The control servo in an aircraft's left wing is fitted from below, through an opening in the lower skin. The opening needs a removable cover that lets the servo's arm out.

Datum: the point on the axis of the servo's shaft at the middle of the arm's thickness. The shaft runs parallel to the hinge line of the control surface. Measure outboard, aft and down.

- Opening: 48.8 × 54.8 mm, corner radius 6.9 mm, its long side fore and aft. Its centre lies 14.5 mm inboard and 9 mm forward.
- A frame inside has its seat 2.6 mm down. At the shaft, the skin's outer face is 6.7 mm down.
- Bosses for 2.2 mm tapping screws stand at (3, −29.5) and (−32, 11.5).
- The arm points down and swings ±20° fore and aft. It is 16 mm long, 1.5 mm thick and about 6 mm wide where it leaves the wing.
- The servo's body reaches 5 mm down. It lies from 3 to 31 mm inboard, and from 24 mm forward to 6 mm aft.
- The outer face continues the wing's curve.
- Air load: 1 N. Showers.
- 100 covers a year.

The outer face must continue a curved wing, while the edge meets a flat seat. A shallow dish in sintered PA12 does both, painted to match the skin.

The dish is 48 × 54 mm, which leaves 0.4 mm all round in the opening. Its floor and rim are 1.2 mm thick, except under the rear of the servo. The rim reaches up to the frame's seat, so the seat sets the cover's height and the screws only hold it there.

The servo's body hangs 2.4 mm into the dish. A 1.2 mm floor would clear its rear outboard edge by only about 0.2 mm. Sintering can stray by 0.3 mm, so the floor could touch the servo and hold the rim off its seat. From 7 mm forward to 7 mm aft of the shaft, the floor under the servo is therefore thinned from inside to 0.8 mm, which leaves about 0.6 mm. Further forward, the full floor clears the servo by about 0.9 mm or more.

At the outer face, the arm's edge moves to 6.7 × tan 20° + 2.9 / cos 20° = 5.5 mm from the centre. The slot is 15 mm long and leaves 2 mm at each end. It is 3.2 mm wide, with 0.85 mm either side of the arm.

Two screws at opposite corners are enough for 1 N. Each has a 7.4 mm boss, a 2.4 mm hole and a 4.8 mm counterbore that sinks its head.

CAD program (CadQuery, mm):

```python
"""Left servo cover, drawn in the aircraft's axes: x to the left wing, y aft from the spinner's tip, z up.

SERVO_FRAME stands at the brief's datum, with x outboard and y aft, but z up.
"""

import math
import cadquery as cq

TIP_X = 713
THRUST_Z = 86
SKIN = 0.5
TOP, BOTTOM = 1, -1
ROOT_STATION = (280, 290.5, 605, 81.5, 89)  # the wing runs straight from here to the tip
TIP_STATION = (TIP_X, 600, 749, 77.5, 86)
WING_SECTION = {TOP: (0.195, 0.265, 0.11, 0.095), BOTTOM: (0.115, 0.075, 0.13, 0.16)}  # reflexed, in chords


def station(x):
    """Leading and trailing edge y, and their z, at x."""
    t = (x - ROOT_STATION[0]) / (TIP_STATION[0] - ROOT_STATION[0])
    return [a + (b - a) * t for a, b in zip(ROOT_STATION[1:], TIP_STATION[1:])]


def aerofoil(weights, s):
    """Height of one side of a section over its chord line, in chords, at the fraction s * s of the chord."""
    u = s * s
    return s * (1 - u) * sum(w * math.comb(3, i) * u**i * (1 - u) ** (3 - i) for i, w in enumerate(weights))


def skin_point(x, s, side, depth=0.0):
    """The point that lies depth under the skin, in the plane x. s runs from 0 at the leading edge to 1 at the trailing edge."""
    if depth:
        along = (skin_point(x, s + 1e-4, side) - skin_point(x, s - 1e-4, side)).normalized()
        inward = cq.Vector(0, along.z, -along.y) * side
        lean = (skin_point(x + 0.5, s, side) - skin_point(x - 0.5, s, side)).dot(inward)
        return skin_point(x, s, side) + inward * (depth * math.hypot(1, lean))
    lead, trail, lead_z, trail_z = station(x)
    height = (trail - lead) * aerofoil(WING_SECTION[side], s) + SKIN * s * s + 0.05
    return cq.Vector(x, lead + (trail - lead) * s * s, lead_z + (trail_z - lead_z) * s * s + side * height)


def chord_s(x, y):
    lead, trail = station(x)[:2]
    return math.sqrt(max(y - lead, 0) / (trail - lead))


def skin_z(x, y, side, depth=0.0):
    """Height of what lies depth under the skin."""
    aim = y
    for _ in range(4 if depth else 0):
        aim += y - skin_point(x, chord_s(x, aim), side, depth).y
    return skin_point(x, chord_s(x, aim), side, depth).z


def spread(first, last, count):
    return [first + (last - first) * k / (count - 1) for k in range(count)]


def inside_of(side, depth, x0, x1, y0, y1):
    """A block whose one face lies depth under the skin of that side, and which reaches well past the other side."""
    far, sections = THRUST_Z - side * 70, []
    for y in spread(y0, y1, 11):
        arch = [cq.Vector(x, y, skin_z(x, y, side, depth)) for x in spread(x0, x1, 13)]
        corners = [arch[-1], cq.Vector(x1, y, far), cq.Vector(x0, y, far), arch[0]]
        edges = [cq.Edge.makeSpline(arch, parameters=[float(k) for k in range(len(arch))])]
        edges += [cq.Edge.makeLine(a, b) for a, b in zip(corners, corners[1:])]
        sections.append(cq.Wire.assembleEdges(edges))
    return cq.Workplane(obj=cq.Solid.makeLoft(sections))


Z = cq.Vector(0, 0, 1)

WALL = 1.2
PILOT_CLEAR = 2.4
COVER_GRIP = 1.4
LAP = 5.4

ELEVON_X = (330, 666)
ELEVON_Y = (587, 700)
HINGE_DEPTH = 0.3
HORN_X = 480
SERVO_AHEAD = 62
SERVO_OVER_SKIN = 6.7
SERVO_COVER, SERVO_COVER_SCREWS = (48, 54), [(17.5, -20.5), (-17.5, 20.5)]
SERVO_COVER_RADIUS = 6.5
SERVO_FLOOR = 0.8  # the cover's floor under the rear of the servo
HINGE_ENDS = [cq.Vector(x, y, skin_z(x, y, TOP) - HINGE_DEPTH) for x, y in zip(ELEVON_X, ELEVON_Y)]
HINGE_WAY = (HINGE_ENDS[1] - HINGE_ENDS[0]).normalized()
HINGE_UP = HINGE_WAY.cross(Z.cross(HINGE_WAY))


def hinge_at(x):
    return HINGE_ENDS[0] + HINGE_WAY * ((x - ELEVON_X[0]) / HINGE_WAY.x)


HORN_FRAME = cq.Plane(hinge_at(HORN_X), HINGE_WAY, HINGE_UP)  # x along the hinge, y aft
SERVO_SPOT = HORN_FRAME.toWorldCoords((0, -SERVO_AHEAD, 0))
SERVO_DROP = round(SERVO_SPOT.z - skin_z(SERVO_SPOT.x, SERVO_SPOT.y, BOTTOM) - SERVO_OVER_SKIN, 1)
SERVO_FRAME = cq.Plane(HORN_FRAME.toWorldCoords((0, -SERVO_AHEAD, -SERVO_DROP)), HINGE_WAY, HINGE_UP)
SERVO_SEAT = cq.Plane(SERVO_FRAME.toWorldCoords((-14.5, -9, -2.6)), HINGE_WAY, HINGE_UP)
SERVO_BAY = cq.Plane(
    cq.Vector(SERVO_SEAT.origin.x, SERVO_SEAT.origin.y, 40),
    cq.Vector(HINGE_WAY.x, HINGE_WAY.y, 0),
    Z,
)


def hatch(grown=0.0):
    """The cover's outline, a rectangle with round corners, as an upright block."""
    width, length = SERVO_COVER
    return (
        cq.Workplane(SERVO_BAY)
        .rect(width + 2 * grown, length + 2 * grown)
        .extrude(80)
        .edges("|Z")
        .fillet(max(SERVO_COVER_RADIUS + grown, 1))
    )


def belly_of(depth):
    """What lies deeper than depth over the lower skin, round the hatch."""
    box = hatch(LAP + 2).val().BoundingBox()
    return inside_of(BOTTOM, depth, round(box.xmin), round(box.xmax), round(box.ymin), round(box.ymax))


def screw_barrels(d, start=0.0):
    """Bosses or bores of diameter d at the screws, down from start over the seat."""
    return (
        cq.Workplane(SERVO_SEAT)
        .workplane(offset=start)
        .pushPoints(SERVO_COVER_SCREWS)
        .circle(d / 2)
        .extrude(-10)
    )


# a floor, and a rim up to the seat
above = cq.Workplane(SERVO_SEAT).box(400, 400, 100, centered=(True, True, False))
dish_room = hatch(-WALL).intersect(belly_of(WALL))
dish = hatch().cut(above).cut(dish_room)

screwed_dish = (
    dish.union(screw_barrels(7.4))
    .cut(screw_barrels(PILOT_CLEAR))
    .cut(screw_barrels(4.8, -COVER_GRIP))
    .intersect(belly_of(0))
)

# keeps the floor off the servo's rear edge
relief = (
    cq.Workplane(SERVO_FRAME)
    .workplane(offset=-12)
    .moveTo(-16, 0)
    .rect(32, 14)
    .extrude(9)
    .intersect(belly_of(SERVO_FLOOR))
)

# slot for the arm
slot = cq.Workplane(SERVO_FRAME).workplane(offset=-12).rect(3.2, 15).extrude(9)

result = screwed_dish.cut(relief).cut(slot)
```
